- Supports one side of an insulating deck inside a 10 kV switch bay.
- Datum: the face of an upright steel sheet, to which the ledge is attached; depths are out from the plane of the switch's terminals.
- The deck is 9.5 mm thick. Its edge lies 46 mm from the sheet, as it must pass a post. It rests on top of the ledge.
- Two M6 screws come down through the deck, 58 mm from the sheet, at depths of 170 and 470 mm. They need a thread here, so that the deck can be fitted from above.
- Load: half of a 10 kg deck and shutter, 50 N.
- Live blades swing past; their nearest bolt head comes within 195.6 mm of the sheet. Earthed metal must stay 120 mm away from it.
- The post begins at a depth of 507 mm.
- Quantity: 120 a year.

This ledge has to reach out far enough to hold the deck, and no further than the blades allow. The deck's edge is 46 mm from the sheet, and the 120 mm clearance ends at 195.6 − 120 = 75.6 mm. I make the ledge 70 mm wide. The deck then has 24 mm to rest on, with the screws in the middle of it, and the blades keep 125.6 mm.

It is a flat plate of S235, 6.35 mm thick and 360 mm long, laser cut and welded to the sheet along one edge. Both screws lie 30 mm from its ends, and its front end stops 7 mm short of the post.

The thickness comes from the thread: 6.35 mm gives M6 six turns, where 3 mm plate would give three. Bending is slight, 50 × 58 / (360 × 6.35² / 6) = 1.2 MPa at the weld.

The corners have a 3 mm radius.

CAD program (CadQuery, mm):

```python
"""Deck ledge.

The origin is the middle of its underside: the sheet's face is at x = -35,
and y = 0 lies at a depth of 320, with Y running outward and Z up.
"""

import cadquery as cq

PLATE_6 = 6.35
LEDGE = (70, 360)
LEDGE_BOLTS = [(23, -150), (23, 150)]


# A flat piece on z = 0, with its holes.
result = (
    cq.Workplane("XY")
    .rect(*LEDGE)
    .extrude(PLATE_6)
    .edges("|Z")
    .fillet(3)
    .faces(">Z")
    .workplane(origin=(0, 0, PLATE_6))
    .pushPoints(LEDGE_BOLTS)
    .hole(6)
)
```
